This part turns air at 4 to 7 bar into the 4.54 mm stroke of a needle gripper, both ways. Heights are from the end cap on which it rests when withdrawn.

- Bore: 12 mm from 1.45 mm up, with a lead-in to 2.15; 14 mm below that. Air enters at the cap, and on the return side through a hole whose lower edge is at 8.45. No seal may cross either.
- Upper stop: the ring-shaped end of a sleeve, 8.6 to 10 mm across, at 10.04 in its highest setting.
- Guide: a 5 mm bronze bush and a rod seal in that sleeve.
- Output: a yoke seated at 33.1, held by an M2.5 screw that reaches 3.5 mm in.
- A fixed slot, 4.2 mm wide, at 30.9 to 32.6, must keep it from turning at every point of the stroke.
- 500 a year.

Piston and rod are one piece of 303 steel, turned in one chucking, so there is no joint to loosen and the two stay in line. The rod is then ground to 4.97 mm for the bush and seal.

The stop at 10.04 less the 4.54 mm stroke makes the piston 5.5 mm high. A foot 8 mm across and 1 mm high leaves the air 63 mm² to start on. Next comes a land of 11.92 mm, 4 mm long, with a 9.5 x 1.5 O-ring in its middle. Its line of contact with the bore stays between 2.75 and 7.8 mm, so the ring meets neither the wide bore nor the return hole. The groove squeezes it by 17%. A 10 mm face on top meets the sleeve.

Two flats, 4 mm apart, run 7 mm down from the rod's end. They stay in the slot over the whole stroke and hold the rod while the yoke's screw is tightened.

The part in CadQuery (millimetres):

```python
"""Piston."""

from math import radians, tan
import cadquery as cq

PITCH = {2: 0.4, 2.5: 0.45, 3: 0.5, 4: 0.7, 5: 0.8}
DRILL_POINT = 140
LEAD_IN = 0.3
BORE_D = 12
BORE_PLAY = 0.08
PISTON_GROOVE_D = 9.5
PISTON_GROOVE_W = 2
PISTON_LAND_D, PISTON_LAND_H = BORE_D - BORE_PLAY, 4
PISTON_FOOT_D, PISTON_FOOT_H = 8, 1
STOP_FACE_D, PISTON_STOP_H = 10, 0.5
PISTON_H = PISTON_FOOT_H + PISTON_LAND_H + PISTON_STOP_H
ROD_D, ROD_L, ROD_THREAD_DEPTH = 4.97, 27.6, 4.5
ROD_FLATS, ROD_FLAT_L, ROD_FLAT_R = 4, 7, 3  # the fixed slot holds the rod by them against turning
YOKE_SCREW_THREAD = 2.5


def half_section(*points):
    """The half section of a round piece, from (diameter, z) corners."""
    return cq.Workplane("XZ").polyline([(d / 2, z) for d, z in points]).close()


def cone_depth(d):
    return d / 2 / tan(radians(DRILL_POINT / 2))


def tap_drill(thread):
    return round(thread - PITCH[thread], 2)


def tap_drill_depth(thread, depth):
    return depth + 3 * PITCH[thread]


def tapping(thread, depth):
    """The room of a blind tapped hole."""
    drill_d, drill_depth = tap_drill(thread), tap_drill_depth(thread, depth)
    return half_section(
        (0, 0), (thread + LEAD_IN, 0), (thread, -LEAD_IN / 2), (thread, -depth),
        (drill_d, -depth), (drill_d, -drill_depth), (0, -drill_depth - cone_depth(drill_d)),
    ).revolve(360, (0, 0, 0), (0, 1, 0))


def seal_land(z, d, height, groove_d, groove_w, edge):
    """Corners of a land that runs in a bore, with its O-ring groove, from z upward."""
    lip = (height - groove_w) / 2
    low, high, top = z + lip, z + height - lip, z + height
    return [(d - 2 * edge, z), (d, z + edge), (d, low), (groove_d, low), (groove_d, high), (d, high), (d, top - edge), (d - 2 * edge, top)]


top = PISTON_H + ROD_L
piston = half_section(
    (0, 0), (PISTON_FOOT_D, 0), (PISTON_FOOT_D, PISTON_FOOT_H),
    *seal_land(PISTON_FOOT_H, PISTON_LAND_D, PISTON_LAND_H, PISTON_GROOVE_D, PISTON_GROOVE_W, LEAD_IN),
    (STOP_FACE_D, PISTON_H - PISTON_STOP_H), (STOP_FACE_D, PISTON_H), (ROD_D, PISTON_H),
    (ROD_D, top - 2 * LEAD_IN), (ROD_D - LEAD_IN, top), (0, top),
).revolve(360, (0, 0, 0), (0, 1, 0))
piston = piston.cut(tapping(YOKE_SCREW_THREAD, ROD_THREAD_DEPTH).translate((0, 0, top)))

# Two flats, whose round run-outs pass the rod seal
flats = (
    cq.Workplane("XZ", origin=(0, 0, top))
    .pushPoints([(way * (ROD_FLATS / 2 + ROD_FLAT_R), 0) for way in (-1, 1)])
    .slot2D(2 * ROD_FLAT_L + 2 * ROD_FLAT_R, 2 * ROD_FLAT_R, 90)
    .extrude(ROD_D, both=True)
)

result = piston.cut(flats)
```
